Under the foot of a display stand goes a layer that stops it sliding on smooth shelves. Dimensions are from the foot's centre, in mm.

- The foot is round, 130 across, and hollow: its flat underside is a ring from 102 to 129 across, plus the ends of four tubes at ±20/±14, 7 inside and 10 outside.
- A screw key and M3 screws with 5.5 mm heads must pass into those tubes with this part in place.
- Four loose stops push flanges 2 high under the foot's edge, as far in as 63.5 from the centre. They must not lift the foot.
- It carries about 1.1 kg at most, including what the product holds.
- It stays on for the product's life, indoors. 200 are needed a year.

Grip on glass or lacquer calls for rubber, and a flat shape at 200 a year is quickest cut by laser from sheet, with no tool to pay for.

The disc is 126 mm across. Its edge lies 63 mm from the centre, 0.5 mm clear of the stops' flanges, and still leaves a 12 mm wide ring to glue to the foot. At 3 mm thick it holds the foot 1 mm above those 2 mm flanges, so the weight stays on the rubber.

Four 7 mm holes at ±20/±14 continue the tubes, so the wrist screws can be driven or removed without peeling the disc off. The middle stays closed and covers the hollow foot.

CAD program (CadQuery, mm):

```python
"""Base disc."""

import cadquery as cq

DISC_D, DISC_T = 126, 3
WRIST_SCREWS = [(x, y) for x in (-20, 20) for y in (-14, 14)]
ACCESS_D = 7

result = (
    cq.Workplane("XY")
    .circle(DISC_D / 2)
    .extrude(DISC_T)
    .pushPoints(WRIST_SCREWS)
    .circle(ACCESS_D / 2)
    .cutThruAll()
)
```
